Needed: the driven pulley at the outer end of a pool cleaner's brush roller. It is also that end's bearing.

Along the axle, from the machine's centre plane:
- A T10 track, 29 wide, runs from 199.5 to 228.5. The speed ratio asks for 18 teeth.
- The roller's tube ends at 198 in a 76 flange, which guides the track's inner edge. The outer edge is unguided.
- The tube has a socket from 198 to 184: six grooves 3 wide, on a 16 bore and 21 across, with room at the mouth for a 0.8 root radius. These are its sizes at 198; it narrows inward by 0.5° a side.
- The fixed axle is 10 across. A thrust washer, 20 across, lies at 224.1.
- Ribs of the side cover begin at 234; within 22 of the axle they slope in to 226, and beyond 32.5 from it, inside the track's loop, to 208.
- Running speed is 36 rpm. A jam gives 7.2 N m and 250 N of track pull.
- Chlorinated water and grit, without grease. 80,000 a year.

One piece has to be gear, coupling and plain bearing. Acetal suits all three: it slides on steel in water without grease, and moulds accurately.

The 18 teeth fix a pitch diameter of 57.3. The drum is hollowed from outside to about 2 under the tooth grooves, so that it cools evenly, stays round and leaves room for the cover's ribs near the axle. A flange 62 across and 3 thick, ending at 232.5, guides the track's outer edge and stays 1.5 clear of the cover's ribs.

The splines are 13.5 long. In a jam they carry 7,200 / (6 × 9.25 × 2.5 × 12.5), about 4 MPa, and a 0.8 radius joins them to the drum.

The bore runs from 184.5 to 224, right under the track, so the track's pull doesn't tip the pulley. It is 10.2 where its two core pins meet and opens slightly toward each end, as a moulded bore must. The hub ends at 224, against the washer.

The model, in CadQuery:

```python
"""Roller pulley."""

import math
import cadquery as cq

WALL, THICK = 2.5, 3  # covers; load-bearing mouldings
COVE, ROOT = WALL / 2, 0.8  # radii of the inside corners between walls, and at the roots of ribs
ROLLER_LENGTH = 465
AXLE_BORE = 10.2
AXLE_HUB = 16
TUBE_TO = 198
TUBE_WEB = 181.5
SPLINES, SPLINE_W, SPLINE_D = 6, 3, 21
PULLEY_FLANGE_D, PULLEY_HUB_END, PULLEY_WAIST, PULLEY_SPLINE_END = 62, 224, 208, TUBE_WEB + WALL + 0.5
PITCH, ROLLER_TEETH = 10, 18
TRACK_IN = 1
TOOTH_H = 2.5
TOOTH_ROOT = 5.3
TOOTH_TIP = 3.5
ROLLER_R = ROLLER_TEETH * PITCH / (2 * math.pi)


def slope(degrees):
    return math.tan(math.radians(degrees))


def turned(profile):
    """A round body from its (radius, height) corners."""
    return cq.Workplane("XZ").polyline(profile).close().revolve(360, (0, 0, 0), (0, 1, 0))


def downward(z):
    """A workplane at height z that extrudes toward the tube."""
    return cq.Workplane(cq.Plane(origin=(0, 0, z), xDir=(1, 0, 0), normal=(0, 0, -1)))


def spline(grow, start, end):
    length = start - end
    body = downward(start).circle(AXLE_HUB / 2 + grow).extrude(length, taper=0.5)
    key = downward(start).rect(SPLINE_D + 2 * grow, SPLINE_W + 2 * grow).extrude(length, taper=0.5)
    for k in range(SPLINES // 2):
        body = body.union(key.rotate((0, 0, 0), (0, 0, 1), 360 * k / SPLINES))
    return body


def running_bore(d, start, middle, end, lead=0.4):
    """A moulded bearing bore: d across where its two core pins meet, with a lead-in at each end."""
    first, last = (d / 2 + abs(z - middle) * slope(0.55) for z in (start, end))
    return turned([(0, start), (first + lead, start), (first, start + lead), (d / 2, middle), (last, end - lead), (last + lead, end), (0, end)])


def toothed(teeth, r, start, end):
    """A pulley's drum, with a groove at its lowest point."""
    tip = r - TRACK_IN
    groove = [
        (-TOOTH_ROOT / 2 - 0.7, -tip - 0.5),
        (TOOTH_ROOT / 2 + 0.7, -tip - 0.5),
        (TOOTH_TIP / 2 + 0.3, -tip + TOOTH_H + 0.2),
        (-TOOTH_TIP / 2 - 0.3, -tip + TOOTH_H + 0.2),
    ]
    section = (
        cq.Sketch()
        .circle(tip + 0.1)
        .parray(0, 0, 360, teeth)
        .polygon(groove + groove[:1], mode="s")
        .reset()
        .clean()
    )
    return downward(start).placeSketch(section).extrude(start - end, taper=0.5)


def drum_room(r, hub, floor):
    """The hollow of a pulley, open to the outside."""
    wall, top = r - TRACK_IN - TOOTH_H - 2, ROLLER_LENGTH / 2 + 1
    room = turned([(hub / 2 + 0.15, floor), (wall - 0.6, floor), (wall - 0.2, top), (hub / 2 - 0.15, top)])
    return room.faces("<Z").edges().fillet(COVE)


def make_roller_pulley():
    out = ROLLER_LENGTH / 2
    flange = downward(out).circle(PULLEY_FLANGE_D / 2).extrude(THICK)
    hub_room = downward(out).circle(AXLE_HUB / 2 + 2).extrude(out - PULLEY_HUB_END)
    spline_root = cq.selectors.BoxSelector(
        (-SPLINE_D, -SPLINE_D, TUBE_TO - 0.1), (SPLINE_D, SPLINE_D, TUBE_TO + 0.1), boundingbox=True
    )
    # the drum's own rim edges lie outside this radius
    return (
        toothed(ROLLER_TEETH, ROLLER_R, out - THICK, TUBE_TO)
        .union(flange)
        .union(spline(0.03, TUBE_TO, PULLEY_SPLINE_END))
        .edges(spline_root)
        .edges(cq.selectors.BoxSelector((-12, -12, TUBE_TO - 0.1), (12, 12, TUBE_TO + 0.1), boundingbox=True))
        .fillet(ROOT)
        .cut(drum_room(ROLLER_R, AXLE_HUB, TUBE_TO + WALL))
        .cut(hub_room)
        .cut(running_bore(AXLE_BORE, PULLEY_SPLINE_END, PULLEY_WAIST, PULLEY_HUB_END))
    )


result = make_roller_pulley()
```
